We need a support for the laser scanner at the front of a tray-carrying robot, 2,000 a year. Take as datum the point on the floor plate's top face right under the scanner's centre. The scanner's underside must sit level, 33 mm above that face. Its base is 50 x 50 mm and weighs 150 g with the rest of it; four M3 threads, 6 mm deep, lie in the underside at ±15 mm both ways. The plate has four M4 threads at ±39 mm sideways and ±15 mm fore and aft. Two other brackets stand 52 mm to either side of the datum, so stay between them. The scanner is fitted to the support on the bench, and the pair is then lowered on to the plate and fixed from above. It's dry inside the covers. The only load beyond the scanner's weight is the jolt of crossing 5 mm door sills.

A scanner of 1.5 N needs a level seat more than strength, so this is one strip of 2 mm mild steel, laser cut, bent to a hat and zinc plated. At this volume that needs no tooling.

The top's upper face lies 33 mm above the feet's undersides. The 31 mm of height beneath it leaves room to drive the M3 screws up into the scanner on the bench; a 6 mm screw then has 4 mm of thread.

The legs stand 52 mm apart inside, and the feet reach out to ±48 mm, which leaves 4 mm to each neighbour. The foot holes at ±39 mm lie 14 mm outside the scanner's base, so a key reaches them straight from above. They also lie midway between the bend and the foot's edge, with about 5 mm beside the screw's head each way. The strip is 44 mm deep, so it stays within the scanner's outline front and rear.

The part in CadQuery (millimetres):

```python
"""Lidar bracket."""

import cadquery as cq

CLEAR = {3: 3.4, 4: 4.5, 5: 5.5, 6: 6.6, 8: 9}  # clearance holes
SHEET = 2  # of all small brackets
FLOOR_Z, FLOOR_T = 70, 8
FLOOR_TOP = FLOOR_Z + FLOOR_T
LIDAR = (50, 40, 35, 30, 30)  # base, its height, head, its height, screws apart
LIDAR_Z = 111
LIDAR_FOOT = (44, 48, 39)  # bracket: depth, half width, screws' x


def hat(inside, half_width, rise):
    """The section of a bracket that bridges a width at a height over its two feet."""
    t, x = SHEET, inside / 2
    return (
        cq.Workplane("XZ")
        .moveTo(0, rise)
        .lineTo(x - t, rise)
        .tangentArcPoint((t, -t))
        .lineTo(x, 2 * t)
        .tangentArcPoint((2 * t, -2 * t))
        .lineTo(half_width, 0)
        .lineTo(half_width, t)
        .lineTo(x + 2 * t, t)
        .tangentArcPoint((-t, t))
        .lineTo(x + t, rise - t)
        .tangentArcPoint((-2 * t, 2 * t))
        .lineTo(0, rise + t)
        .mirrorY()
    )


bracket = (
    hat(LIDAR[0] + 2, LIDAR_FOOT[1], LIDAR_Z - FLOOR_TOP - SHEET)
    .extrude(LIDAR_FOOT[0] / 2, both=True)
    .copyWorkplane(cq.Workplane("XY", origin=(0, 0, LIDAR_Z - FLOOR_TOP)))
    .rarray(2 * LIDAR_FOOT[2], LIDAR[4], 2, 2)
    .hole(CLEAR[4])
    .rarray(LIDAR[4], LIDAR[4], 2, 2)
    .hole(CLEAR[3])
)

result = bracket
```
